- 1,000 a year, two in each robot arm: one at either end of the upper arm's tube, joining it to a joint housing.
- Datum: end face of the housing's collar, z = 0, with z running into the tube.
- Housing side: collar 112 outside, brought to 116 by a rubber band that covers the screws. Its bore is 96 H6 for 9.2 mm, then a 30° ramp narrows from 95.4 to 94 at 10.4 mm; 14.5 deep in all. Sixteen M4 × 12 screws come in radially at z = -5.5, the first at 11.25°, heads bearing at radius 51.8. A 3.04 mm slot at 0° takes a 3 mm pin at z = -2.6. A 1.5 mm O-ring must seal on the 94 bore.
- Tube side: aluminium tube, 100 outside, 93 bore for 31 mm, end at z = 8. A slot in its bore at 0°, 3.04 wide, 2.2 deep and 4.5 long, sets its angle.
- Load: 204 N m peak bending. Three wires pass through.
- Mist and dust must stay out.

The flange has to turn a screwed seam into a tube end, so it is a spigot at each side of a short rim. I turn it from thick 6061-T6 tube and drill the radial threads in a jig.

Toward the housing the spigot is 14 mm long and fits the 96 bore closely. Its tip is thinner and carries the O-ring, which so passes the screw holes untouched. The threads are blind: drilled to radius 36.3, they leave 2.3 mm to the 68 mm bore, and no leak path.

Toward the tube a 30 mm sleeve is bonded in. The peak shears the glue by 204,000 / (π × 46.45² × 30) = 1 MPa. The sleeve's wall is only 3.5 mm, too thin for the 4.8 mm deep hole of the clocking pin. The bore therefore opens in a cone, which keeps metal behind that hole. A 4 mm radius leads from the 116 rim down to the tube's diameter.

The part in CadQuery (millimetres):

```python
"""Upper tube flange."""

import math
import cadquery as cq

r, band = 58, 2
spigot_r, spigot, fit = 48, 14, 9
seam_screws, screw, seam_screw, seam_screw_at = 16, 4, 12, 5.5  # seam under the band
tube_end_bore_r = 34
METRIC = {4: (0.7, 3.3)}  # pitch, tap drill
LEAD_IN = 0.5  # chamfer of spigots and seats
SLIP = 0.04
SEAM_FIT = 0.005
PIN_PRESS = 0.01
BOND = 0.025  # glue line
PIN_D, PIN_LENGTH, PIN_SUNK, PIN_AT = 3, 6, 4.3, 2.6  # clocking pin of each seam
PIN_ANGLE = 0
GROOVE = 2
GROOVE_DEEP = 1.15
GROOVE_LAND = 1.2
TIP_STEP = 1
tip_r = spigot_r - TIP_STEP
groove_r = tip_r - GROOVE_DEEP
head_r = r - band - screw - 0.2  # where the heads of a seam's screws bear
seam_angles = [(k + 0.5) * 360 / seam_screws for k in range(seam_screws)]
UPPER_R, UPPER_LAP, UPPER_FLANGE, UPPER_FLANGE_RIM = 50, 30, 8, 3.5
TUBE_WALL, TUBE_SEAT = 4, 0.5  # wall, and what the bonded seats take off it
TUBE_PIN_PROUD = 1.2


def polar(r, angle, z=0):
    return (r * math.cos(math.radians(angle)), r * math.sin(math.radians(angle)), z)


def radial(r, angles, z):
    """Places on a circle, with z pointing away from the axis."""
    return [cq.Location(cq.Plane(polar(r, a, z), (0, 0, 1), polar(1, a))) for a in angles]


def tapped_hole(d, thread, drilled):
    """A thread running down from the origin, over its tap drill's hole."""
    drill = cq.Workplane("XY").circle(METRIC[d][1] / 2).extrude(-drilled)
    return cq.Workplane("XY").circle(d / 2).extrude(-thread).union(drill)


def pin_hole(d, deep):
    """A reamed hole for a pressed pin, running down from the origin."""
    return cq.Workplane("XY").circle(d / 2 - PIN_PRESS).extrude(-deep)


# Depth of a spigot's blind radial threads: two pitches past the screw's tip.
seam_thread = seam_screw - (head_r - spigot_r) + 2 * METRIC[screw][0]

# Radius of what is bonded into a tube.
seat = UPPER_R - TUBE_WALL + TUBE_SEAT - 2 * BOND
end = UPPER_FLANGE + UPPER_LAP
bore, cove = tube_end_bore_r, UPPER_FLANGE - UPPER_FLANGE_RIM - 0.5

# A spigot's outside, from its tip over the O-ring's groove and the close fit to its shoulder.
thin, fit_r, tip = tip_r - SLIP, spigot_r - SEAM_FIT, -spigot
near, far = tip + GROOVE_LAND, tip + GROOVE_LAND + GROOVE
spigot_corners = [
    (thin - LEAD_IN, tip), (thin, tip + LEAD_IN),
    (thin, near), (groove_r, near), (groove_r, far), (thin, far),
    (thin, -fit), (fit_r - LEAD_IN, -fit), (fit_r, -fit + LEAD_IN), (fit_r, 0),
]

part = (
    cq.Workplane("XZ")
    .polyline([
        (bore, tip + LEAD_IN), (bore + LEAD_IN, tip),
        *spigot_corners,
        (r, 0), (r, UPPER_FLANGE_RIM), (UPPER_R, UPPER_FLANGE_RIM),
        (UPPER_R, UPPER_FLANGE), (seat, UPPER_FLANGE),
        (seat, end - LEAD_IN), (seat - LEAD_IN, end),
        (seat - 3.5 + LEAD_IN, end), (seat - 3.5, end - LEAD_IN),
        (seat - 3.5, UPPER_FLANGE + 8), (bore, UPPER_FLANGE - 1),
    ])
    .close()
    .revolve(360, (0, 0, 0), (0, 1, 0))
)


def rim_edge(radius):
    """Picks the circle of this radius on top of the flange's rim."""
    return lambda e: abs(e.radius() - radius) < 0.01 and abs(e.Center().z - UPPER_FLANGE_RIM) < 0.01


part = part.edges("%CIRCLE").filter(rim_edge(UPPER_R)).fillet(cove)
part = part.edges("%CIRCLE").filter(rim_edge(r)).fillet(2)

# Radial threads and pin hole of the spigot
thread = tapped_hole(screw, seam_thread, seam_thread + 3 * METRIC[screw][0])
for place in radial(spigot_r, seam_angles, -seam_screw_at):
    part = part.cut(cq.Workplane(obj=thread.val().moved(place)))
spigot_pin = pin_hole(PIN_D, PIN_SUNK)
for place in radial(spigot_r, [PIN_ANGLE], -PIN_AT):
    part = part.cut(cq.Workplane(obj=spigot_pin.val().moved(place)))

# Where the clocking pin leaves the bonded seat
tube_pin = pin_hole(PIN_D, PIN_LENGTH - TUBE_PIN_PROUD)
for place in radial(seat, [PIN_ANGLE], UPPER_FLANGE + PIN_AT):
    part = part.cut(cq.Workplane(obj=tube_pin.val().moved(place)))

result = part
```
